Five doors side by side close the sloping tail skirt of a simulator deck. Technicians lift them off to reach cables and pipes.

- The skirt leans outward by 29° from upright. A door covers it from 30 to 1,060 mm above the deck's underside.
- Doors repeat every 760 mm. A 6 mm rib stands on each seam between two doors, its edge 12 mm behind the outer face.
- Above the doors an upright band starts at 1,070 mm. Its back face is in line with the skirt's outer face at 1,060 mm. There is free space behind it up to 1,090 mm, where the floor's beams start.
- Threads for two M8 screws lie on the door's centreline, 70 and 145 mm above the underside.
- An 80 mm frame tube runs behind the foot, with its top at 83 mm. Measured level at the door's foot, its face is 15 mm behind the skirt's outer face.
- One person removes a door with a single tool. It must not drum or flap at 0.5 g.
- 100 a year.

For one person to handle it, the door is a single folded sheet of 3 mm 5052 aluminium, about 8 kg. It is laser-cut, folded and painted; 100 a year do not pay for a press tool.

The top edge bends back by 29° into an upright lip, which reaches about 17 mm up behind the band and ends 3 mm below the beams. It holds the top without screws, so only the two at the foot are undone. Their 9 mm holes are 85.8 mm apart up the slope.

The lip only keeps the top from swinging out; it carries no weight. On the lip alone, the 8 kg door would slide out from behind the band and fall when the last screw is undone. So a lanyard ties it to the rib beside it: 4 mm steel wire covered in plastic, 300 mm long with its eye and snap hook. An M6 button-head screw and a locknut hold the eye to the door's inside, through a 6.6 mm hole near a top corner. In a side flange the screw would strike the rib, 1 mm away.

The hook needs a hole in the rib. The ribs' designer is asked for one of 15 mm, with 10 mm of steel between it and the top edge of the rib's window, and its centre 140 mm behind the skirt's outer face, measured level. No door is hung until its rib has this hole.

A door that slips then drops 250 mm at most, and hangs by its top corner. To take it off, the technician steadies it with one hand while undoing the last screw, lowers the lip from behind the band and draws the top out by about 150 mm. A hand then reaches in round the side and unhooks the lanyard from the rib.

Flat, a sheet this size would drum, so both sides have flanges 26 mm deep. The door is 752 mm wide, which leaves 8 mm between neighbours. The 6 mm rib stands in that gap with 1 mm to each flange.

The flanges start 70 mm above the foot. Lower down they would strike the frame tube. They also stop 30 mm short of the top, to leave the lip's bend free.

The model, in FreeCAD:

```python
"""Tail door."""

import math
import FreeCAD as App
import Part
from FreeCAD import Vector


def sin(angle):
    return math.sin(math.radians(angle))


def cos(angle):
    return math.cos(math.radians(angle))


def tan(angle):
    return math.tan(math.radians(angle))


def polar(radius, angle):
    return radius * cos(angle), radius * sin(angle)


Z = Vector(0, 0, 1)
CLEAR = {3: 3.4, 5: 5.5, 6: 6.6, 8: 9, 10: 11, 12: 13.5, 16: 17.5, 24: 26}  # ISO 273 medium
END_DOORS = 5
SEAM = 8
END_HALF = 1900
SIDE_LEAN = 29
END_PITCH = 2 * END_HALF / END_DOORS
SKIN = 3
DOOR_FOOT = 30
SKIRT_TOP = 1060
DOOR_LIP = 26
DOOR_FLANGE = 20
LATCH_HEIGHTS = (70, 145)
LANYARD_AT = (320, 1060)  # the M6 screw that holds the lanyard: across from the centreline, and up the slope


def bent_section(origin, out, thickness, bend):
    """The section of a sheet that leaves the origin along out and goes through a bend (angle, inside radius, straight leg) toward z."""
    angle, radius, leg = bend

    def place(x, y):
        return origin + out * x + Z * y

    under = radius + thickness
    centre = place(0, under)
    outer, inner = (
        [centre + place(*polar(r, -90 + angle * k / 2)) - origin for k in range(3)]
        for r in (under, under - thickness)
    )
    run = place(*polar(leg, angle)) - origin
    return Part.Face(Part.Wire([
        Part.Arc(*outer).toShape(),
        Part.makeLine(outer[2], outer[2] + run),
        Part.makeLine(outer[2] + run, inner[2] + run),
        Part.makeLine(inner[2] + run, inner[2]),
        Part.Arc(*inner[::-1]).toShape(),
        Part.makeLine(inner[0], outer[0]),
    ]))


def skirt_door(pitch, lean):
    """y up the slope from the door's foot, which is 30 above the deck's underside; z inward from the outer face. The lip at the top tucks behind the band."""
    half = (pitch - SEAM) / 2 - 2 * SKIN
    top = (SKIRT_TOP - DOOR_FOOT) / cos(lean) - 2 * SKIN * tan(lean / 2) - 0.5
    flange = (90, SKIN, DOOR_FLANGE)
    folds = [
        ((half, top), (-half, top), (lean, SKIN, DOOR_LIP)),
        ((half, 70), (half, top - 30), flange),
        ((-half, top - 30), (-half, 70), flange),
    ]
    rounds = [*[(0, (z - DOOR_FOOT) / cos(lean), CLEAR[8]) for z in LATCH_HEIGHTS], (*LANYARD_AT, CLEAR[6])]

    piece = Part.makeBox(2 * half, top, SKIN, Vector(-half, 0, 0))
    for x, y, d in rounds:
        piece = piece.cut(Part.makeCylinder(d / 2, SKIN + 2, Vector(x, y, -1)))

    bent = []
    for start, end, bend in folds:  # start to end runs anticlockwise round the flat
        start, end = Vector(*start, 0), Vector(*end, 0)
        side = end - start
        out = side.cross(Z).normalize()
        bent.append(bent_section(start, out, SKIN, bend).extrude(side))
    return piece.multiFuse(bent).removeSplitter()


result = skirt_door(END_PITCH, SIDE_LEAN)
Part.show(result)
```
